Design the upright plate that closes the rear of a stacker's battery bay and ties the chassis across. Positions are (x from the centreline, height above the floor), in mm.

- Side plates: inner faces at x ±468. Floor plates: top at 48.
- Two legs, 130 wide, centred at ±247.5, tops at 78. Each pulls the plate down with up to 44 kN.
- On the rear face: controller panel, M8 at x −245 and 435, heights 520 and 760. Pump, M10 at −445 and −285, heights 465 and 515. Hood brackets, M6 at ±215 and ±238, height 805. Fuse box, M5 at −459 and −321, height 772.
- 44 mm liners for a hose and cables at (−365, 490) and (−425, 772).
- The battery connector's plate rests at height 939, with M6 screws at x −192 and 58.
- Battery leads, 14 thick, cross above at height 874, x −223 and 148.

200 a year.

One flat plate can do all of this, so I laser-cut it from 20 mm S235, then drill and tap it. It is 936 mm wide and stands on the floor plates, with a notch 134 × 30 mm over each leg. A 130 mm notch would have no play on the 130 mm leg, and a bar rolled slightly wide wouldn't enter it. The 2 mm more on each side are a gap that the welds can bridge. The leg's pull spreads over at least 130 × 20 mm: 44,000 / 2,600 = 17 MPa, so mild steel is enough.

The top edge stops at 830 mm, which leaves 37 mm under the battery leads. Only a tab 270 mm wide rises between them to 939 mm, to carry the connector's plate. It stays clear of both leads.

The connector's screws go down into the tab's edge. At 20 mm thickness, 7 mm of steel remain on each side of an M6 thread, and the holes are 22 mm deep. All other threads go right through, so they can be tapped from either face.

CAD program (FreeCAD, mm):

```python
"""Middle bulkhead."""

import FreeCAD as App
import Part
from FreeCAD import Vector

PLATE = 25  # thickness of the floor plates
HALF_WIDTH = 480
SIDE_T = 12
INSIDE = HALF_WIDTH - SIDE_T
FLOOR_LOW = 23
FLOOR_TOP = FLOOR_LOW + PLATE
MID_Y, MID_T = 440, 20
BULKHEAD_TOP = 830
HARNESS_X, HARNESS_Z = -425, 772
HARNESS_BOX_X = -390
HARNESS_PITCH = 138
HARNESS_SCREWS = [(HARNESS_BOX_X + s * HARNESS_PITCH / 2, HARNESS_Z) for s in (1, -1)]
SLEEVE_HOLE = 44
FORK_X = 247.5  # from the centreline to the middle of each leg
LEG_W = 130
LEG_PLAY = 2  # on each side of a leg, for bars rolled wide; the welds bridge it
LEG_H = 55
LEG_TOP = FLOOR_LOW + LEG_H
HOOD_TOP_Z = 945
STAY_Z = 805
STAY_HOLES = (215, 238)
CONNECTOR_AT = (-67, MID_Y + MID_T / 2)
CONNECTOR_PLATE = (440, 100, 6)
TAB_HALF = 135
TAB_TOP = HOOD_TOP_Z - CONNECTOR_PLATE[2]
TAB_SCREWS = [(CONNECTOR_AT[0] + s * (TAB_HALF - 10), CONNECTOR_AT[1]) for s in (1, -1)]
PUMP_X = -365
PUMP_Z = 490
PUMP_SCREWS = [(PUMP_X + a * 80, PUMP_Z + b * 25) for a in (1, -1) for b in (1, -1)]
HEAT_PLATE_SCREWS = [(x, z) for x in (-245, 435) for z in (520, 760)]
SIDES = (1, -1)
DOWN = Vector(0, 0, -1)
FRONT = Vector(0, 1, 0)


def block(x0, x1, y0, y1, z0, z1):
    return Part.makeBox(x1 - x0, y1 - y0, z1 - z0, Vector(x0, y0, z0))


def drill(shape, d, starts, way, depth):
    """A round hole from each start, along way."""
    return shape.cut([Part.makeCylinder(d / 2, depth, Vector(*start), way) for start in starts])


def both_sides(half):
    return half + [(-x, z) for x, z in reversed(half)]


def at_y(points, y):
    return [(x, y, z) for x, z in points]


def bulkhead(thickness):
    """Stands on the floor plates and is notched over both legs."""
    inner, outer = FORK_X - LEG_W / 2 - LEG_PLAY, FORK_X + LEG_W / 2 + LEG_PLAY
    corners = both_sides([(inner, FLOOR_TOP), (inner, LEG_TOP), (outer, LEG_TOP), (outer, FLOOR_TOP), (INSIDE, FLOOR_TOP), (INSIDE, BULKHEAD_TOP)])
    points = [Vector(*p) for p in at_y(corners, 0)]
    plate = Part.Face(Part.makePolygon(points + points[:1])).extrude(FRONT * thickness)
    return drill(plate, SLEEVE_HOLE, [(HARNESS_X, 0, HARNESS_Z)], FRONT, thickness)


plate = bulkhead(MID_T)
plate = drill(plate, 8, at_y(HEAT_PLATE_SCREWS, 0), FRONT, MID_T)
plate = drill(plate, 10, at_y(PUMP_SCREWS, 0), FRONT, MID_T)
plate = drill(plate, 6, [(s * x, 0, STAY_Z) for s in SIDES for x in STAY_HOLES], FRONT, MID_T)
plate = drill(plate, 5, at_y(HARNESS_SCREWS, 0), FRONT, MID_T)
plate = drill(plate, SLEEVE_HOLE, [(PUMP_X, 0, PUMP_Z)], FRONT, MID_T)
tab = block(CONNECTOR_AT[0] - TAB_HALF, CONNECTOR_AT[0] + TAB_HALF, 0, MID_T, BULKHEAD_TOP, TAB_TOP)  # carries the battery connector
plate = plate.fuse(tab).removeSplitter()
plate = drill(plate, 6, [(x, y - MID_Y, TAB_TOP) for x, y in TAB_SCREWS], DOWN, 22)

result = plate
Part.show(result)
```
